Under each paw of a walking toy dog, a soft ratchet roller must turn one way only, and this part stops it turning the other way. Take the roller's axis as datum. The roller is 12 mm across and 6 mm wide, with 24 square-backed teeth, 0.7 mm deep; when the paw pushes back, the top of the roller presses rearward with about 3.3 N. The two paw shells offer facing 2.2 mm holes at 8 mm behind and 5.8 mm above the datum. Their faces are 6.6 mm apart and the holes' bottoms 11.6 mm apart. There is no room for a spring, and the part must click over every tooth as the paw slides forward. Four go into each dog, 400,000 a year.

With no spring, the pawl must fall by its own weight and then hold without being pressed down. Its geometry does the holding. The edge meets a tooth 10° behind the top of the roller, and the tooth's push passes 1.1 to 1.8 mm below the pivot. That turns the edge further into the teeth, so a harder push gives a firmer lock.

The edge is about 7 mm from the pivot, so 6° of lift clears the 0.7 mm teeth.

Body and pivots are one acetal moulding, which slides easily over the soft tread and turns freely in the shells. The trunnions are 2 mm across and 11 mm long overall, and are simply trapped as the shells close; no pin is needed. Their ends are chamfered to find the holes. The body is 5.6 mm wide, which leaves 0.5 mm to each face and still covers nearly the whole tread.

The model, in OpenSCAD:

```openscad
// Pawl. About the roller's axis. It lies on the teeth by its weight; its pivot stands outside their path, so that the load draws it in.

$fn = 96;

PIN_D = 2.0;
ROLLER_D = 12;
RATCHET_DEEP = 0.7;
PAWL_AT = [-8, 5.8];
PAWL_TIP = 100;
PAWL_W = 5.6;
PAWL_L = 11;
CHAMFER = 0.3;

root = ROLLER_D / 2 - RATCHET_DEEP;

function polar(r, angle) = r * [cos(angle), sin(angle)];

module pin() {
    hull() {
        cylinder(d = PIN_D, h = PAWL_L - 2 * CHAMFER, center = true);
        cylinder(d = PIN_D - 2 * CHAMFER, h = PAWL_L, center = true);
    }
}

module pawl() {
    linear_extrude(PAWL_W, center = true) {
        polygon([
            polar(root + 0.04, PAWL_TIP + 0.5),
            polar(root + 1.5, PAWL_TIP + 0.5),
            PAWL_AT + [0, 1.1],
            PAWL_AT - [0, 0.7],
            polar(ROLLER_D / 2 + 0.1, PAWL_TIP + 10)
        ]);
        translate(PAWL_AT) circle(1.7);
    }
    translate([PAWL_AT[0], PAWL_AT[1], 0]) pin();
}

pawl();
```
